- Carries one wrist drive along a robot's forearm, between two other shafts: 14 N m at up to 3,000 rpm.
- Positions are along the shaft from the elbow axis, forward positive.
- Rear: a belt pulley, bore 30, from -108 to -78.
- Around it: a needle bearing for a 30 mm shaft at -76 to -64, then a tube with a 36.4 bore.
- Front: a ball bearing, bore 30, at 627 to 634; a mitre gear, bore 30, from 658.5 to 689.5. A bearing sits in the gear's face from 689.5 on.
- Both hubs take 5 mm wide keys.
- Inside: a shaft of 16 mm, 15 mm at its ends. It runs in needle cups 21 outside and 14 long, one at each end of this part.
- Greased, enclosed. 1,200 a year.

Drawn C45 tube, 31 mm outside and 20 mm inside, leaves 2 mm round the inner shaft and 2.7 mm to the outer tube. Only the last 60 mm or so at each end are ground to 30 mm, where pulley, bearings and gear sit. The long middle stays as drawn, which saves grinding at 1,200 a year.

The outer needle bearing's rollers run straight on this tube at -76 to -64, and need about 58 HRC there. Drawn C45 has only about 20 HRC and would soon wear, so that band is induction-hardened to 58 HRC before the ends are ground. It is hardened at least 1.3 mm deep: grinding takes 0.5 mm and leaves 0.8 mm. The rear keyseat ends only 2.5 mm behind the band, so it is milled first and plugged with copper, to keep its edge from overheating and cracking.

Torque hardly loads it: 14,000 x 15 / 63,800 = 3.3 MPa, before the keyseats' notch effect. Whirling matters more over the 700 mm between bearings; the first critical speed is about 9,200 rpm, three times the running speed.

Each end is bored to 20.97 mm for its needle cup. The keyseats are only 14 mm long and start 1 mm or more beyond the cups, because a keyseat over a cup would leave just 1.5 mm of wall. The tube ends at 688.5, 1 mm short of the bearing in the gear's face.

CAD program (CadQuery, mm):

```python
"""Middle tube."""

import cadquery as cq

FOREARM = 1000
TIGHT = 0.012
NIP = 0.03
KEY_W = 5
SHORT_KEY_L = 14
KEY_SUNK = 3
ROLL_GEAR_SEAT = 68
NOSE_DEEP = 7
HK1514_OUTSIDE = 21
HK1514_WIDTH = 14
PULLEY_FACE = 20
PULLEY_L = 30
ARM_END = 566
MIDDLE_D = 30
MIDDLE_FROM = -108
A4_X = ARM_END + ROLL_GEAR_SEAT - FOREARM  # the A4 reducer's output face
A6_CROSS = -280
MITRE_FRONT = 30.5
WALL = 5.5

# From the apex to the middle of a mitre gear's key; in a tube the key lies beyond the needle cup.
GEAR_KEY = MITRE_FRONT + HK1514_WIDTH + 2 + SHORT_KEY_L / 2
# From the belt's middle toward the hub; likewise.
PULLEY_KEY = PULLEY_L - PULLEY_FACE / 2 - 0.5 - SHORT_KEY_L / 2

A6_PULLEY_X = MIDDLE_FROM + PULLEY_FACE / 2
MIDDLE_TO = FOREARM + A6_CROSS - MITRE_FRONT - 1


def ring(outer, inner, z0, z1):
    return cq.Workplane("XY", origin=(0, 0, z0)).circle(outer / 2).circle(inner / 2).extrude(z1 - z0)


def key_seat(d, z):
    """A keyway in a shaft's +x side, centred at z."""
    return (
        cq.Workplane("YZ", origin=(d / 2 - KEY_SUNK, 0, z))
        .slot2D(SHORT_KEY_L, KEY_W, 90)
        .extrude(KEY_SUNK + 1)
    )


# The outer needle bearing's rollers run on it from -76 to -64: induction-hardened there to 58 HRC, at least 0.8 deep after grinding
z0, z1, d = MIDDLE_FROM, MIDDLE_TO, MIDDLE_D
seats = ((z0, z0 + 60), (FOREARM + A4_X - NOSE_DEEP, z1))
needles = ((z0, z0 + HK1514_WIDTH), (z1 - HK1514_WIDTH, z1))
keys = (A6_PULLEY_X + PULLEY_KEY, FOREARM + A6_CROSS - GEAR_KEY)

# The drawn stock with its ends chamfered; half of each chamfer is left by the grinding, as a lead-in.
piece = ring(d + 1, d + 1 - 2 * WALL, z0, z1).faces("<Z or >Z").edges().chamfer(1)

for start, end in seats:
    piece = piece.cut(ring(d + 2, d + TIGHT, start, end))
for start, end in needles:
    bore = cq.Workplane("XY", origin=(0, 0, start)).circle((HK1514_OUTSIDE - NIP) / 2).extrude(end - start)
    piece = piece.cut(bore)
for z in keys:
    piece = piece.cut(key_seat(d, z))

result = piece
```
